- Purpose: hold a pool robot's filter lid shut; a thumb pushes its top inward to open it.
- Datum: robot's centre at floor level; y along (front negative), z up.
- Pivot: slots 4.3 mm wide in ribs at x ±57.5, axis at y -180.5, z 143. Washers at x ±62 close them from above.
- Body opening: about 109 mm wide, leaning 9.5°, open at the top toward the lid.
- Lid: a lip 28 mm wide, top at z 174, inner edge at y -187.8. Below it a notch, from the lid's lower edge at z 159 up to about z 170, takes the top of the latch's plate with gaps of about 0.3 mm at the sides and 0.6 mm above. It lifts with about 4 N. The lid must snap shut without touching the latch.
- Spring: 8 mm diameter, 7 N, axis at z 158, from y -166 to -184.5.
- Body stops: a rest at y -175.1, z 129 on the centreline; ribs at x ±7, up to z 168, their front at y -172.5 at the foot (z 120) and leaning back 0.7°, so about y -172.0 where the latch meets them. Swing is 9°.
- Leakage round the latch should be small.
- Chlorine, salt, sun; 40,000 a year.

Hook, pivots and push plate can be one moulding. Acetal slides well and does not rust, so the 4 mm trunnions run straight in their slots. Plain acetal turns brittle in the sun, so the grade must be a UV-stabilised copolymer. Strong chlorine attacks every acetal, this one too: it lasts at the few mg/l of a kept pool, but the manual must say that the robot stays out of the water during shock dosing.

The hook reaches 2 mm over the lip with 0.1 mm of clearance. It sits 31 mm above the pivot, so a 9° push moves it about 4.9 mm and frees the lid. Its top slopes at about 45°, and the closing lid pushes it back.

The lip pulls 8 mm outside the pivot: 4 N x 8 mm = 32 N mm toward opening. The spring holds with 7 N x 15 mm = 105 N mm.

The plate is 3.6 mm thick with a shallow finger dish. Behind it a cross beam and two upright ribs stiffen it against the spring, and the ribs meet the body's stops. A tail below rests on the body when shut. A rim about 2 mm thick follows the opening at about 0.5 mm, which lengthens the leak path.

The model, in CadQuery:

```python
"""Latch. Drawn upright about its pivot; in the robot its top leans 9.5° outward. It is pushed in at the top."""

import math
import cadquery as cq

DRAFT = 0.7
RIB_COVE = 0.9  # radius of inside corners at the roots of ribs
TUB_TOP = 119
FRONT_R = 1100
CORNER_R = 32
BAND = [(TUB_TOP, 189, 183, 1500), (159, 205, 195, 1300), (182, 209.8, 196.8, 830), (212, 211, 197.4, 750)]
LATCH_Y, LATCH_Z, LATCH_TILT, LATCH_SWING = -180.5, 143, 9.5, 9
LATCH_OUTLINE = [(51, -4.5, 7), (54, 16, 15), (50.5, 26.5, 6), (20, 28.5, 200)]
LATCH_FACE = -7
LATCH_T = 3.6
LATCH_RIM = 1.8
TRUNNION_D = 4
LATCH_STOP_X = 7
LATCH_STOP_Y = -172.5
LIP_Z, LIP_Y = 174, -187.8  # the lid's catch
SPRING_Z = 158
SPRING_SEAT = -184.5


def tan(degrees):
    return math.tan(math.radians(degrees))


def both(half):
    """A half outline and its mirror image."""
    return [*half, *[(-p[0], *p[1:]) for p in reversed(half)]]


def oblong(u, v, radius=0, at=(0, 0)):
    """The corners of a rectangle, from its half sizes."""
    return [(at[0] + a * u, at[1] + b * v, radius) for a, b in ((1, -1), (1, 1), (-1, 1), (-1, -1))]


def outline(corners, y, inset=0.0):
    """The closed wire at y through corners (x, z, radius), counterclockwise in x and z, moved in by inset."""
    points = [cq.Vector(c[0], c[1], 0) for c in corners]
    turns = []
    for k, corner in enumerate(corners):
        come = (points[k] - points[k - 1]).normalized()
        go = (points[(k + 1) % len(points)] - points[k]).normalized()
        bend = math.atan2(come.cross(go).z, come.dot(go))
        inward = cq.Vector(0, 0, 1).cross(come + go).normalized()
        at = points[k] + inward * (inset / math.cos(bend / 2))
        radius = max(corner[2] - inset, 0.3) if corner[2] else 0
        leg = radius * math.tan(bend / 2)
        middle = at + (go - come).normalized() * (radius * (1 / math.cos(bend / 2) - 1))
        turns.append([cq.Vector(p.x, y, p.y) for p in (at - come * leg, middle, at + go * leg)])
    edges = []
    for corner, turn, following in zip(corners, turns, turns[1:] + turns[:1]):
        if corner[2]:
            edges.append(cq.Edge.makeThreePointArc(*turn))
        edges.append(cq.Edge.makeLine(turn[2], following[0]))
    return cq.Wire.assembleEdges(edges)


def prism(corners, start, end, inset=0.0, draft=0.0):
    """An outline extruded along y from start to end; it narrows by the draft on its way."""
    wires = [outline(corners, start, inset), outline(corners, end, inset + abs(end - start) * tan(draft))]
    return cq.Workplane(obj=cq.Solid.makeLoft(wires, True))


def pin(d, start, end, z, draft):
    """A round pin or boss along y, of diameter d at start; it narrows by the draft on its way."""
    length = end - start
    return cq.Workplane(
        obj=cq.Solid.makeCone(d / 2, d / 2 - length * tan(draft), length, cq.Vector(0, start, z), cq.Vector(0, 1, 0))
    )


def block(x0, x1, y0, y1, z0, z1):
    return cq.Solid.makeBox(x1 - x0, y1 - y0, z1 - z0, cq.Vector(x0, y0, z0))


def plan(z, half_w, half_l, side_r):
    """The body seen from above: two flanks, two ends and four corners, all tangent arcs."""
    flank, end = cq.Vector(half_w - side_r, 0, z), cq.Vector(0, half_l - FRONT_R, z)
    span, a, b = (end - flank).Length, side_r - CORNER_R, FRONT_R - CORNER_R
    along, way = (a * a - b * b + span * span) / 2 / span, (end - flank).normalized()
    centre = flank + way * along + cq.Vector(0, 0, 1).cross(way) * math.sqrt(a * a - along * along)
    u, v = (centre - flank).normalized(), (centre - end).normalized()
    p, q, r = (centre + w * CORNER_R for w in (u, (u + v).normalized(), v))

    def at(point, sx, sy):
        return cq.Vector(sx * point.x, sy * point.y, z)

    arc = cq.Edge.makeThreePointArc
    edges = []
    for s in (1, -1):
        edges += [
            arc(at(p, s, -s), cq.Vector(s * half_w, 0, z), at(p, s, s)),
            arc(at(p, s, s), at(q, s, s), at(r, s, s)),
            arc(at(r, s, s), cq.Vector(0, s * half_l, z), at(r, -s, s)),
            arc(at(r, -s, s), at(q, -s, s), at(p, -s, s)),
        ]
    return cq.Wire.assembleEdges(edges)


LATCH_PLACE = cq.Location((0, LATCH_Y, LATCH_Z), (1, 0, 0), LATCH_TILT)
TAIL = (-15, 0, 3)  # the latch's tail: its end, front and back

back = LATCH_FACE + LATCH_T
home = LATCH_PLACE.inverse


def local(y, z):
    return (home * cq.Location((0, y, z))).toTuple()[0][1:]


ground = prism(both(LATCH_OUTLINE), back, back - 1, 0.3, 2)


def coved(rib):
    """A rib on a patch of the wall that carries it, with its root rounded."""
    box = rib.val().BoundingBox()
    root = cq.selectors.BoxSelector((box.xmin, back - 0.01, box.zmin), (box.xmax, back + 0.01, box.zmax))
    return rib.union(ground).edges(root).fillet(RIB_COVE)


latch = prism(both(LATCH_OUTLINE), back, LATCH_FACE, draft=2)

# finger dish
dish = [
    outline(oblong(u, v, r, (0, 11.5)), LATCH_FACE + depth)
    for u, v, r, depth in ((49.5, 14, 6, -0.1), (42, 8, 4, 1.5))
]
latch = latch.cut(cq.Workplane(obj=cq.Solid.makeLoft(dish, True)))

# flush with the lower body
band = cq.Solid.makeLoft([plan(*section) for section in BAND])
rim = (
    prism(both(LATCH_OUTLINE), LATCH_FACE + 1, -18, 0.14, 0.6)
    .cut(prism(both(LATCH_OUTLINE), LATCH_FACE + 1, -18, LATCH_RIM + 0.2, -1))
    .intersect(cq.Workplane(obj=band.moved(home)))
    .intersect(prism(oblong(60, 15, at=(0, 2.5)), 0, -20, draft=2))
)
latch = latch.union(rim)

for s in (1, -1):  # ears and trunnions
    ear = prism(oblong(4, TRUNNION_D / 2 + 0.2, at=(s * 48, 0)), back - 0.5, TRUNNION_D / 2 + 0.2, draft=1)
    trunnion = cq.Workplane("YZ", origin=(s * 45, 0, 0)).circle(TRUNNION_D / 2).extrude(s * 17)
    latch = latch.union(ear).union(trunnion)

hook = [
    (back - 0.5, 26),
    (back - 0.5, 28.7),
    local(LIP_Y + 0.4, LIP_Z - 2.8),
    local(LIP_Y + 0.4, LIP_Z + 0.1),
    local(LIP_Y - 2, LIP_Z + 0.1),
    local(LIP_Y - 2, LIP_Z + 0.9),
    local(LIP_Y + 1.5, LIP_Z + 4.5),
    (back + 4.2, 34.6),
    (back + 4, 26.3),
]
hook_sides = prism(oblong(10, 30, at=(0, 20)), back, back + 8, draft=1).union(
    cq.Workplane(obj=block(-10, 10, -12, back, 20, 40))
)
latch = latch.union(cq.Workplane("YZ").polyline(hook).close().extrude(10, both=True).intersect(hook_sides))

# a beam against the spring's push
beam = prism(oblong(46, 1, at=(0, -1)), back - 0.5, 8, draft=DRAFT).intersect(
    cq.Workplane("XY", origin=(0, 0, -3)).polyline(both([(46, -5), (46, 1), (30, 7)])).close().extrude(4)
)
latch = latch.union(coved(beam))

# the spring rests this tail on a rib
tail = (
    cq.Workplane("YZ")
    .polyline([
        (back - 0.5, -1),
        (TAIL[2], -1.4),
        (TAIL[2], TAIL[0]),
        (TAIL[1], TAIL[0]),
        (TAIL[1], -4.6),
        (back - 0.5, -4.6),
    ])
    .close()
    .extrude(6, both=True)
    .intersect(prism(oblong(6, 30), -5, 5, draft=1))
)
latch = latch.union(tail)

# ribs from the beam to the hook; they meet the stops
rib = cq.Workplane("YZ").polyline([(-5, -2), (6.6, -2), (9.5, 27), (-5, 27)]).close().extrude(9, both=True)
stop_y = LATCH_STOP_Y + (LATCH_Z + 20 - TUB_TOP - 1) * tan(DRAFT) - 0.07
swung = LATCH_PLACE * cq.Location((0, 0, 0), (1, 0, 0), -LATCH_SWING)
pushed = cq.Workplane(obj=block(-9, 9, -195, stop_y, 135, 180).moved(swung.inverse))
for s in (1, -1):
    latch = latch.union(
        coved(
            prism(oblong(0.9, 14, at=(s * LATCH_STOP_X, 12.7)), back - 0.5, 10, draft=DRAFT)
            .intersect(rib)
            .intersect(pushed)
        )
    )

# spring seat and peg
seat = local(SPRING_SEAT, SPRING_Z)
seat_room = cq.Workplane(obj=block(-9, 9, -195, SPRING_SEAT, 145, 170).moved(home))
latch = latch.union(pin(9, back - 0.5, 3, seat[1], 2).intersect(seat_room))
latch = latch.union(pin(4, back, seat[0] + 3.5, seat[1], 2))

result = latch
```
